- Carries the safety switch that puts out a xenon lamp when its hatch is taken off.
- Datum: the outer face of the lamp house's front wall, 1.2 mm steel, and the underside of the closed hatch. The hatch reaches 19.8 mm beyond the wall.
- Switch: a 12 mm body, 18 mm long, hangs below its shoulder. An M8 x 1 nose rises from the shoulder and takes a nut 13 mm across flats. The free plunger ends 27 mm above the shoulder.
- The closed hatch must press the plunger by 2 mm, with 1 N.
- The switch must be wired from below and its nut reached from above.
- Room: a thermostat on the same wall begins 37 mm to one side of the switch's axis.
- The wall is warm while the lamp burns. The part must not be removable by the user.
- 600 a year, one in each instrument.

The switch only works if its shoulder sits 27 - 2 = 25 mm below the hatch and stays there. A small steel angle, 1.2 mm thick and 32 mm wide, sets that height. It is laser-cut, folded once and spot-welded to the wall, so no user can unscrew it, and it is coated together with the lamp house.

The 8.3 mm hole lies 11 mm from the wall. That leaves 3.8 mm between the switch's body and the upright leg, and puts the plunger well inside the hatch's 19.8 mm overhang.

The leg points down, 22 mm below the shoulder. It takes no room beside the nut, whose corners keep 3.5 mm from the wall, and it has a flat of about 20 mm for the welds.

The load is slight: 1 N x 9.8 mm at the fold, over 32 x 1.2² / 6 = 7.7 mm3, gives 1.3 MPa. The shelf doesn't bend enough to alter the switching point.

The model, in OpenSCAD:

```openscad
// Switch bracket. The origin is on the switch's axis, level with its shoulder:
// the wall's outer face is at x = -11, the closed hatch's underside at z = 25.

$fn = 96;

THIN = 1.2;
BRACKET_REACH = 11;
FRONT = 10;
DROP = 22;
WIDTH = 32;
HOLE_D = 8.3;
BEND = THIN;  // inside radius of the fold
eps = 0.01;

function arc(centre, r, from, to, steps = $fn / 4) =
    [for (i = [0 : steps])
        let (a = from + (to - from) * i / steps)
        centre + r * [cos(a), sin(a)]];

// Folded sheet, seen from the side: x across, z up.
module profile() {
    centre = [-BRACKET_REACH + THIN + BEND, -BEND];
    polygon(concat(
        [[FRONT, THIN]],
        arc(centre, BEND + THIN, 90, 180),
        [[-BRACKET_REACH, -DROP], [-BRACKET_REACH + THIN, -DROP]],
        arc(centre, BEND, 180, 90),
        [[FRONT, 0]]
    ));
}

difference() {
    rotate([90, 0, 0])
        linear_extrude(WIDTH, center = true)
            profile();
    translate([0, 0, -eps])
        cylinder(d = HOLE_D, h = THIN + 2 * eps);
}
```
